Two upright steel posts of 160 × 80 mm box section, 4 mm in the wall, carry the beam of a gantry loader, and this part keeps them at their distance between cabinet and beam. Their 160 mm faces look at each other across a gap of 600 mm; the part spans it level, with its middle line 20 mm in from the posts' edge and its top 1,495 mm above the floor, because a cover panel begins 2 mm higher. At worst the loader's carriage runs onto an end stop and sends 7.5 kN along the part, as push or pull, in a machine shop with coolant mist; 240 are needed a year.

The load is a plain push or pull, so what counts is buckling over 600 mm. A flat bar of 30 × 8, counted as hinged at both ends, would give way at about 7.4 kN, just short of the load. I take square box section, 30 × 30 × 3 in S235, which yields at about 70 kN before it buckles. The stress is 7.5 kN on about 306 mm², or 25 MPa.

That is far more than the load needs. But the 3 mm wall welds well to the posts' 4 mm, and a closed tube keeps mist out once its ends are welded shut. The tube is simply sawn square to 600 mm, with no holes and no mitres, and coated together with the frame.

The model, in CadQuery:

```python
"""Post tie."""

import cadquery as cq

CABINET_D = 760
POST_D = 80
TIE = 30
TIE_WALL = 3
TIE_R = 5
POST_GAP = CABINET_D - 2 * POST_D


def make_tube(w, h, wall, r, length):
    """Box section along z, from z = 0."""
    outer = cq.Workplane("XY").rect(w, h).extrude(length).edges("|Z").fillet(r)
    bore = (
        cq.Workplane("XY")
        .rect(w - 2 * wall, h - 2 * wall)
        .extrude(length)
        .edges("|Z")
        .fillet(r - wall)
    )
    return outer.cut(bore)


def make_post_tie():
    return make_tube(TIE, TIE, TIE_WALL, TIE_R, POST_GAP)


result = make_post_tie()
```
